Two tapered roller bearings on each wheel shaft of an AGV are clamped by one nut, and this part between their inner rings sets the preload. Taking the small face of the inner 32006 bearing (30 mm bore) as zero, the small face of the outer 32007 (35 mm bore) lies nominally 8 mm away, on a shaft of 30.01 mm; the true gap is measured on each unit. To miss the cages it must stay inside 36 mm for the first 4 mm and inside 41 mm beyond, and it runs in grease with a wheel load of up to 16 kN, 600 pieces a year.

Preload depends on length alone, so each piece is ground to its own measured gap, less 0.03 mm. The width tolerances of the two bearings alone can open the gap from 8 to about 8.6 mm. A blank of the nominal 8 mm would then be 0.6 mm too short, and a short spacer lets the nut overload the bearings. The blank is therefore turned 9 mm long, with the extra 1 mm on the 40 mm end, which leaves about 0.4 to 1 mm to grind off. Only that face is ground to length, so that the step stays at 4 mm, and its edges are broken afterwards. C45 turned from tube is stiff enough and grinds easily.

One outside diameter can't serve both bearings. A 35 mm ring fits inside the cage of the 32006 but would miss the face of the 32007, whose bore is itself 35 mm. A 40 mm ring seats on the 32007 but would touch the other cage. The spacer therefore steps from 35 to 40 mm at 4 mm.

The 30.1 mm bore slides over the shaft's 30.01 mm seat. The edges at both end faces are broken 0.3 mm, those of the 40 mm end only after grinding.

CAD program (build123d, mm):

```python
"""Wheel spacer, as the blank before grinding. z counts outward from the middle of the axle, so the small face of the 32006 is at z = 95, not 0."""

from typing import NamedTuple
from build123d import *

class Bearing(NamedTuple):
    bore: float
    outside: float
    width: float
    cup: float = 0


B32006 = Bearing(30, 55, 17, 13)
SPACER_D = 40  # each spacer is ground to the gap that is measured between its two cones, less 0.03 for preload
SMALL_SPACER_D = 35  # abutment at the small face of a 32006 cone, inside its cage
CAGE_ROOM = 4
INNER_BEARING_Z = 78
OUTER_BEARING_Z = 103
GRINDING_STOCK = 1  # on the 40 mm end, whose edges are broken after grinding


def corners(outline):
    """The (radius, z) points of a turned outline, with its chamfers cut."""
    plain = [Vector(p[0] / 2, p[1]) for p in outline]
    points = []
    for k, p in enumerate(outline):
        around = (plain[k - 1], plain[(k + 1) % len(plain)])
        points += [plain[k] + (q - plain[k]).normalized() * p[2] for q in around] if len(p) > 2 else [plain[k]]
    return [(p.X, p.Y) for p in points]


def section(outline, plane=Plane.XZ):
    with BuildSketch(plane) as sketch:
        with BuildLine():
            Polyline(*corners(outline), close=True)
        make_face()
    return sketch.sketch


INNER_SHOULDER = INNER_BEARING_Z + B32006.width
BLANK_END_Z = OUTER_BEARING_Z + GRINDING_STOCK
SPACER_BORE, SPACER_STEP_Z = B32006.bore + 0.1, INNER_SHOULDER + CAGE_ROOM
WHEEL_SPACER = [(SPACER_BORE, INNER_SHOULDER, 0.3), (SMALL_SPACER_D, INNER_SHOULDER, 0.3), (SMALL_SPACER_D, SPACER_STEP_Z), (SPACER_D, SPACER_STEP_Z, 0.3),
                (SPACER_D, BLANK_END_Z), (SPACER_BORE, BLANK_END_Z)]
outline = WHEEL_SPACER

with BuildPart() as piece:
    revolve(section(outline), Axis.Z)

result = piece.part
```
